This part joins both ends of an open AT10 toothed belt, 50 wide with steel cords, to the slide that it pulls. The slide's deck is the datum. It is 260 long and has six M5 threads at ±36 across and at -54, 0 and 54 along. The belt comes in level from both ends, teeth down, with the roots of its teeth 31.75 above the deck and its back at 33.75. The teeth are 2.5 high at a pitch of 10. A flat clamp plate with M5 holes at ±35.5 across, ±27 and ±81 along presses on the belt from above. Plastic glides on the deck leave 90 mm of width. The drive pushes with up to 2,750 N and the belt is pretensioned to 1,500 N, so one end may pull with 4,250 N. 24 a year.

The belt must be held by its teeth, since friction on polyurethane creeps. I make the block as long as the deck, 260, so each belt end has twelve teeth in grooves: 4,250/12 = 354 N a tooth. The ends butt in the middle.

The grooves are 2.5 deep, with flanks at 30 degrees and a floor 5 wide, like the tip of an AT10 tooth, so the teeth centre themselves as they are pressed in. They lie in a bed 60 wide whose floor is at 31.75. The side lands stand at 33.55, 0.2 below the belt's back, so the clamp plate squeezes the belt by a set amount and then seats on metal.

The body is 84 wide, 3 clear of each glide, and is milled from 6061. Six sunk M5 screws at about 5 kN each hold 6 x 5 x 0.15 = 4.5 kN by friction, more than the drive's push. Eight M5 threads, 15 deep, take the clamp's screws.

The model, in CadQuery:

```python
"""Belt anchor."""

import math
import cadquery as cq


def both(half, middle=0):
    return (middle - half, middle + half)


def grid(us, vs):
    return [(u, v) for u in us for v in vs]


PITCH = {3: 0.5, 4: 0.7, 5: 0.8, 6: 1, 8: 1.25, 10: 1.5}
TAP_DRILL = {3: 2.5, 4: 3.3, 5: 4.2, 6: 5, 8: 6.8, 10: 8.5}
CLEAR = {3: 3.4, 4: 4.5, 5: 5.5, 6: 6.6, 8: 9}
COUNTERBORE = {4: 8.2, 5: 9.5, 6: 11, 8: 14.5}
SINK = {4: 4.5, 5: 8, 6: 7, 8: 9}
PLATE = 15
GUIDE_H = 30
TRACK_SEAT_Z = 18
BELT_Z = 67
AT_PITCH = 10
AT_LAND = 27.75
AT_BACK = 29.75
AT_TOOTH = 2.5
SADDLE_Z = TRACK_SEAT_Z + GUIDE_H
SADDLE_L = 260
ANCHOR_W, ANCHOR_L, ANCHOR_BED_W = 84, SADDLE_L, 60
ANCHOR_GROOVE, ANCHOR_FLANK, BELT_SQUEEZE = (5, 55), 30, 0.2  # the grooves at their floor
ANCHOR_BED, ANCHOR_H = (BELT_Z + r - SADDLE_Z - PLATE for r in (AT_LAND, AT_BACK - BELT_SQUEEZE))
ANCHOR_BOLTS = grid(both(36), (-54, 0, 54))
CLAMP_BOLTS = grid(both(35.5), (-81, -27, 27, 81))


def tapped(m, depth):
    """Threads at the major diameter; a blind one has its tap drill three pitches deeper."""
    drill = TAP_DRILL[m] / 2
    bottom = depth + 3 * PITCH[m]
    tip = bottom + drill / math.tan(math.radians(118 / 2))
    return (
        cq.Workplane("XZ")
        .polyline([(0, 0), (m / 2, 0), (m / 2, -depth), (drill, -depth), (drill, -bottom), (0, -tip)])
        .close()
        .revolve(360, (0, 0, 0), (0, 1, 0))
        .val()
    )


flare = 2 * AT_TOOTH * math.tan(math.radians(ANCHOR_FLANK))
groove_w, groove_l = (size + flare for size in ANCHOR_GROOVE)

bed = cq.Workplane("XY", origin=(0, 0, ANCHOR_BED)).box(
    ANCHOR_BED_W, ANCHOR_L, ANCHOR_H - ANCHOR_BED, centered=(True, True, False)
)
grooves = (
    cq.Workplane(cq.Plane(origin=(0, 0, ANCHOR_BED), xDir=(1, 0, 0), normal=(0, 0, -1)))
    .rarray(1, AT_PITCH, 1, ANCHOR_L // AT_PITCH + 1)
    .slot2D(groove_l, groove_w)
    .extrude(AT_TOOTH, taper=ANCHOR_FLANK)
)

top = cq.Workplane("XY", origin=(0, 0, ANCHOR_H))
thread = tapped(5, depth=15)
threads = top.pushPoints(CLAMP_BOLTS).eachpoint(lambda place: thread.moved(place))

anchor = (
    cq.Workplane("XY")
    .box(ANCHOR_W, ANCHOR_L, ANCHOR_H, centered=(True, True, False))
    .cut(bed)
    .cut(grooves)
    .copyWorkplane(top)
    .pushPoints(ANCHOR_BOLTS)
    .cboreHole(CLEAR[5], COUNTERBORE[5], SINK[5])
    .cut(threads)
)

result = anchor
```
